A drone's colour camera has no lens of its own; customers fit any C-mount lens from below. Design the piece between lens and camera box, 120 a year.

Take the outer face of the box's floor as zero and measure down, on the lens's axis, in mm. The floor is 59 wide. Four M2.5 cap screws go up through it at (±22, ±10). The camera looks through a 10.2 hole in the middle, and its sensor lies 4.5 above the floor's face.

C-mount means a thread of 25.4 with 32 turns to the inch, 3.8 long on our lens, and 17.526 from the lens's seat to the sensor. We set that distance with a ring of 0.1 to 1 thick, nominally 0.5, between lens and mount.

The lens weighs 42 g, and rotor shake must not unscrew it. No stray light, please, and keep it light.

The flange distance fixes the height. 17.526 mm less the 4.5 mm above the floor puts the lens's seat 13 mm down; with the nominal 0.5 mm ring, the mount has to end at 12.5 mm. Rings from the set then correct what machining and camera leave over, so no tight tolerance is needed on the length.

Thread, seat and flange must share one axis, so I turn the part from 6061 and anodise it black. The C-mount thread is 4.5 mm long, enough for the lens's 3.8 mm. Behind it the inside opens to 39 mm, which leaves a 1.5 mm wall and takes out 15 g of 38 g.

The body is 42 mm across, so the four screw heads, 24.2 mm from the axis, clear it. The flange is 56 mm wide and 3 mm thick, within the 59 mm floor. A radial M2.5 thread, 10.2 mm down, takes a screw that bears on the lens's thread and locks it.

The part in CadQuery (millimetres):

```python
"""Lens mount."""

import cadquery as cq

CORNERS = [(-1, -1), (1, -1), (1, 1), (-1, 1)]  # signs of x and y
CLEAR = {2: 2.4, 2.5: 2.9, 3: 3.4, 4: 4.5}  # clearance holes


def four(x, y):
    return [(sx * x, sy * y) for sx, sy in CORNERS]


RIB_X = 22
MOUNT_SCREWS = four(RIB_X, 10)
MOUNT_FLANGE = 3
MOUNT_END = 12.5
LENS_SCREW_Z = -10.2
C_MOUNT = (25.4, 0.794)
MOUNT_OUT = [(28, 0), (28, -MOUNT_FLANGE), (21, -MOUNT_FLANGE), (21, 1 - MOUNT_END), (20, -MOUNT_END)]
MOUNT_IN = [(C_MOUNT[0] / 2, -MOUNT_END), (C_MOUNT[0] / 2, -8), (19.5, -8), (19.5, 0)]

result = (
    cq.Workplane("XZ")
    .polyline(MOUNT_OUT + MOUNT_IN)
    .close()
    .revolve(360, (0, 0, 0), (0, 1, 0))
    .copyWorkplane(cq.Workplane("XY"))
    .pushPoints(MOUNT_SCREWS)
    .circle(CLEAR[2.5] / 2)
    .cutBlind(-MOUNT_FLANGE)
    .copyWorkplane(cq.Workplane("XZ", origin=(0, 0, LENS_SCREW_Z)))
    .circle(2.5 / 2)
    .cutBlind(30)
)
```
